Behind a 230 V, 16 A socket well, this part houses two live contacts and a sliding safety shutter. Datum: the well's back face, on its axis, y up.

- Plug pins: up to 4.8 mm, at x = ±9.5.
- Shutter: flat underside, wings out to x = ±13.9, from y = -2.75 to 3.3, and 6.2 mm high; the well has 1.3 mm recesses for them. Between the wings a slider, 11.2 mm wide, 5.1 mm high and from y = -7 to 10.4, forks round the rivet's tube. Two pins drive it 5.5 mm up against a spring, 3.5 mm across and seated at y = 17. One probe at 20 N must not open it, and no 1 mm wire may pass round it.
- Contacts: clips 8.5 mm deep, reaching 16 mm from the pin's axis, the one at x = 9.5 down, the other up, leaning 15 degrees inward. Each has a screw terminal riveted to its back, 10.6 mm from the pin's axis; the rivet head, 4.8 mm across, faces the well 17.3 mm behind the datum. A flat cover closes them in.
- Earth rivet: 4.2 mm shank on the axis, pressed in; 3 mm from live parts.
- Well posts: 5.8 mm, 7.1 long, with pilot holes, at (10.3, 12.1) and (-10.3, -12.1).
- Body: 42 mm inside.

Terminals may warm by 45 K. 100,000 a year.

What a single probe does to the shutter decides the tray. The shutter rests on two rails, 0.5 mm high, at x = ±4.4. Two pins press it evenly and it slides. One pin presses outside its rail and tilts it. Teeth 0.35 mm high stand 0.3 mm beyond the wings: a level wing passes 0.15 mm above them, a tilted one catches. A screen about 0.2 mm before each wing's lower edge keeps a 1 mm wire out.

That 0.15 mm needs rails and teeth in the same mould half, so the part is a straight-pull injection moulding. PA6-GF30 V0 stays stiff beside warm terminals and is flame-retardant.

Behind the 1.6 mm tray floor each contact has its own walled chamber. It narrows to about 7.5 mm round the jaws, which limits how far they can be bent open.

The rivet's tube has a 4.15 mm bore that grips the shank over 5 mm, and its wall of about 1 mm stands between earth and the contacts. Two seats fit over the well's posts, with 3.2 mm screw holes behind them.

The model, in build123d:

```python
"""Contact carrier. The well's back face, the brief's datum, is at z = -12.3; +z points to the front, +y up."""

from build123d import *

DRAFT = 0.6
BASE = (Align.CENTER, Align.CENTER, Align.MIN)
UPWARD = (Align.CENTER, Align.MIN)
FLANGE = 50
HOLE_D, HOLE_X = 5.5, 9.5
CUP_BACK = -12.3
STRIP_T, STRIP_R = 0.6, 1.2
RIVET_D = 4.2
RIVET_GRIP = 5
RIVET_TIGHT = 0.05
CARRIER_R, CARRIER_X, CARRIER_WALL, BOSS_R = 20.4, 15.7, 1.4, 3.4
TRAY_FLOOR = -18.6
TRAY_BACK = -20.2
TAPPING_HOLE = 3.2
POST_R, POST_END, POSTS = 2.9, TRAY_FLOOR - 0.8, [(10.3, 12.1), (-10.3, -12.1)]
RAIL_X = 4.4
RAIL_H = 0.5
TOOTH_H = 0.35
SHUTTER_W, SHUTTER_EDGE, SHUTTER_TRAVEL = 27.8, -HOLE_D / 2, 5.5
WING_END = 3.3
TOOTH_Y, SCREEN_Y = WING_END + 0.3, SHUTTER_EDGE - 0.25
SLIDER_W = 11.2
SLIDER_TO = 10.4
SPRING_D = 3.5
SPRING_TO = 17
CONTACT_FRONT = TRAY_BACK - 0.1
CONTACT_W = 8.5
CONTACT_L = 16
CONTACT_TURN = -15
CONTACT_BASE = 5
CONTACT_JAW = 6
JAW_STOP = 3.75
FLARE_W = 2.5
NECK_L = 0.4
PAD = 6.4
PAD_Y, PAD_BACK = STRIP_T + STRIP_R + NECK_L + PAD / 2 - CONTACT_L, -CONTACT_W - STRIP_R - STRIP_T
POLES = [Rot(0, 0, turn) * Pos(HOLE_X, 0) * Rot(0, 0, CONTACT_TURN) for turn in (180, 0)]
CARRIER_BACK = CONTACT_FRONT + PAD_BACK
SPIGOT_D = 3.6
ROLL_H = 0.4


def mirrored(half):
    """A symmetric line from its right half."""
    return [(-u, v) for u, v in reversed(half)] + list(half)


def turned(*profile, start=0, arc=360):
    """A profile of (r, z) revolved about z."""
    with BuildPart() as part:
        with BuildSketch(Plane.XZ.rotated((0, 0, start))):
            Polygon(*profile, align=None)
        revolve(axis=Axis.Z, revolution_arc=arc)
    return part.part


def carrier_outline(inset=0):
    with BuildSketch() as outline:
        Circle(CARRIER_R - inset)
        Rectangle(2 * (CARRIER_X - inset), FLANGE, mode=Mode.INTERSECT)
    return outline.sketch


def chamber(wall=0):
    """The room of a contact, or the wall round it. Its narrow end stops the jaws 0.3 beyond the thickest pin."""
    half = CONTACT_BASE / 2 + STRIP_R + STRIP_T + 0.3
    with BuildSketch() as room:
        Polygon(*mirrored([(JAW_STOP + wall, CONTACT_JAW / 2 + 0.4 + wall), (JAW_STOP + wall, PAD_Y + PAD), (half + wall, PAD_Y), (half + wall, -CONTACT_L - 0.3 - wall)])[::-1], align=None)
        fillet(room.vertices().group_by(Axis.Y)[0], STRIP_R + STRIP_T + wall)
        fillet(room.vertices().group_by(Axis.Y)[-1], 0.3 + wall)
    return room.sketch


deep = TRAY_BACK - CARRIER_BACK
with BuildPart() as carrier:
    with BuildSketch(Plane.XY.offset(TRAY_BACK)):
        add(carrier_outline())
    extrude(amount=CUP_BACK - TRAY_BACK, taper=DRAFT)
    # Tray of the shutter: guide ribs, the spring's seat, the rivet's tube and two rails to rock on
    with BuildSketch(Plane.XY.offset(CUP_BACK)):
        add(carrier_outline(CARRIER_WALL))
        with Locations(*mirrored([(SLIDER_W / 2 + 0.85, WING_END + SHUTTER_TRAVEL + 0.4)])):
            Rectangle(1.2, 10, align=UPWARD, mode=Mode.SUBTRACT)
        with Locations(*mirrored([(SPRING_D / 2 + 0.9, SLIDER_TO + SHUTTER_TRAVEL + 0.05)])):
            Rectangle(1.2, 10, align=UPWARD, mode=Mode.SUBTRACT)
        with Locations((0, SPRING_TO + 0.03)):
            Rectangle(SPRING_D + 1, 10, align=UPWARD, mode=Mode.SUBTRACT)
        with Locations(*mirrored([(SLIDER_W / 2 + 5.4, SCREEN_Y)])):  # a screen before each wing keeps a wire from getting round its edge
            Rectangle(10, 1.2, align=(Align.CENTER, Align.MAX), mode=Mode.SUBTRACT)
    extrude(amount=CUP_BACK - TRAY_FLOOR, dir=(0, 0, -1), taper=DRAFT, mode=Mode.SUBTRACT)
    with Locations((0, 0, TRAY_FLOOR)):
        Cone(BOSS_R, BOSS_R - 0.06, CUP_BACK - TRAY_FLOOR, align=BASE)
        with Locations(*mirrored([(RAIL_X, 3)])):
            Box(1, 20, RAIL_H, align=BASE)
    with BuildSketch(Plane.XY.offset(TRAY_FLOOR)), Locations(*mirrored([(SHUTTER_W / 2 - 1.5, TOOTH_Y)])):  # teeth catch the wing that a single pin presses down
        Rectangle(5, 1.6, align=UPWARD)
    extrude(amount=TOOTH_H)
    # Contact chambers, tied to the rivet's tube; in each a post backs the terminal against the screwdriver
    with BuildSketch(Plane.XY.offset(TRAY_BACK)):
        with Locations(*POLES):
            add(chamber(CARRIER_WALL + 0.1))
        Rectangle(HOLE_X + 1, BOSS_R)
        Circle(BOSS_R)
    extrude(amount=deep, dir=(0, 0, -1), taper=DRAFT)
    with BuildSketch(Plane.XY.offset(CARRIER_BACK)), Locations(*POLES):
        add(chamber())
    extrude(amount=deep, taper=DRAFT, mode=Mode.SUBTRACT)
    with BuildSketch(Plane.XY.offset(TRAY_BACK)), Locations(*POLES), Locations((0, PAD_Y)):
        Circle(SPIGOT_D / 2 + 0.2)
    extrude(amount=deep - STRIP_T - ROLL_H, dir=(0, 0, -1), taper=DRAFT)
    with BuildSketch(Plane.XY.offset(TRAY_BACK)), Locations(*POLES):  # windows for the pins and the flares of the jaws
        Circle(HOLE_D / 2 + 0.1)
        RectangleRounded(2 * JAW_STOP + 0.9, FLARE_W + 0.4, 0.4)
    extrude(amount=TRAY_FLOOR - TRAY_BACK, mode=Mode.SUBTRACT)
    with Locations(*POSTS):  # tubes of the two screws, with seats for the housing's posts
        add(turned((0, TRAY_BACK), (POST_R + 0.4, TRAY_BACK), (POST_R + 0.28, CARRIER_BACK), (0, CARRIER_BACK)))
        add(turned((0, TRAY_FLOOR), (POST_R + 0.05, TRAY_FLOOR), (POST_R, POST_END), (TAPPING_HOLE / 2, POST_END), (TAPPING_HOLE / 2 + 0.12, CARRIER_BACK), (0, CARRIER_BACK)), mode=Mode.SUBTRACT)
    tight = (RIVET_D - RIVET_TIGHT) / 2
    add(turned((0, CUP_BACK), (tight, CUP_BACK), (tight, CUP_BACK - RIVET_GRIP), (tight + 0.1, TRAY_FLOOR), (tight + 0.25, CARRIER_BACK), (0, CARRIER_BACK)), mode=Mode.SUBTRACT)

result = carrier.part
```
